Design the wheel body for a three-wheeled indoor robot. I measure from the wheel's outer face, inward along the axle.

- Tyre: rubber ring, 82 mm outside, 72 mm bore, 12 mm wide, flush with the outer face.
- Axle: 8 mm, ending 0.5 mm inside the outer face, with an M3 end screw and a 12 mm washer. Its round-ended key, 2 × 2 × 6 mm, stands 0.8 mm proud and lies from 1.7 to 7.7 mm.
- Bearing: its fixed flange, 18 mm across, starts at 12 mm. A loose ring, 10.6 mm across, will fill the gap that you leave to the turning inner ring.
- Fork: a flat cheek at 13.1 mm.

The worst wheel load is 120 N when braking, and the motor can put 3 N m into one jammed wheel. We need 30 a year.

The wheel has to run true and pass 3 N m through a small key. I turn it from 6061-T6, with rim, recess and bore in one chucking so that they are concentric. The keyway is then broached through.

The body is 72 mm across and 12 mm wide, to fill the tyre. A flat inner face would rub on the bearing's fixed flange, so I sink that side 3 mm deep over 64 mm. The rim left round the recess is 4 mm thick, and the web behind it is 9 mm.

Those 9 mm cover the whole key. Its straight flank gives 4 × 0.8 mm of contact, so 3 N m at a 4.4 mm radius presses it with about 215 MPa. The alloy yields near 275 MPa, which is enough for a rare jam. The bore is 8.03 mm, so the wheel slides on by hand and the end screw clamps it. It is anodised.

The part in build123d (millimetres):

```python
"""Wheel."""

from build123d import *

EDGE = 0.3  # lead-in chamfer
SLIP = 0.03  # goes on the bore of a slip fit, or comes off its shaft
AXLE_BEARING = (8, 16, 5)  # F688: bore, outside diameter, width


def stepped(*steps, inside=False, edge=EDGE):
    """The (radius, z) outline of steps (diameter, z at its end) from z = 0, with a chamfer on each outer corner."""
    points, z, way = [], 0, -1 if inside else 1
    for k, (d, end) in enumerate(steps):
        rises = [way * (d - steps[i][0]) / 2 if 0 <= i < len(steps) else d for i in (k - 1, k + 1)]
        a, b = (max(0, min(edge, rise / 2)) for rise in rises)
        points += [(d / 2 - way * a, z), (d / 2, z + a)] if a else [(d / 2, z)]
        points += [(d / 2, end - b), (d / 2 - way * b, end)] if b else [(d / 2, end)]
        z = end
    return points


WHEEL_W = 12
RIM_D = 72
WHEEL_DISH_D, WHEEL_DISH = 64, 3
KEY = 2
KEYWAY_TOP = AXLE_BEARING[0] / 2 + 1
WHEEL_OUTSIDE = stepped((RIM_D, WHEEL_W), edge=0.5)
WHEEL_INSIDE = stepped((AXLE_BEARING[0] + SLIP, WHEEL_W - WHEEL_DISH), (WHEEL_DISH_D, WHEEL_W), inside=True)


def half_section(outside, inside=None):
    """The sketch that is revolved about z."""
    inside = inside or [(0, outside[0][1]), (0, outside[-1][1])]
    with BuildSketch(Plane.XZ) as section:
        Polygon(*outside, *reversed(inside), align=None)
    return section.sketch


with BuildPart() as part:
    revolve(half_section(WHEEL_OUTSIDE, WHEEL_INSIDE), Axis.Z)
    Box(KEYWAY_TOP, KEY + SLIP, WHEEL_W, align=(Align.MIN, Align.CENTER, Align.MIN), mode=Mode.SUBTRACT)

result = part.part
```
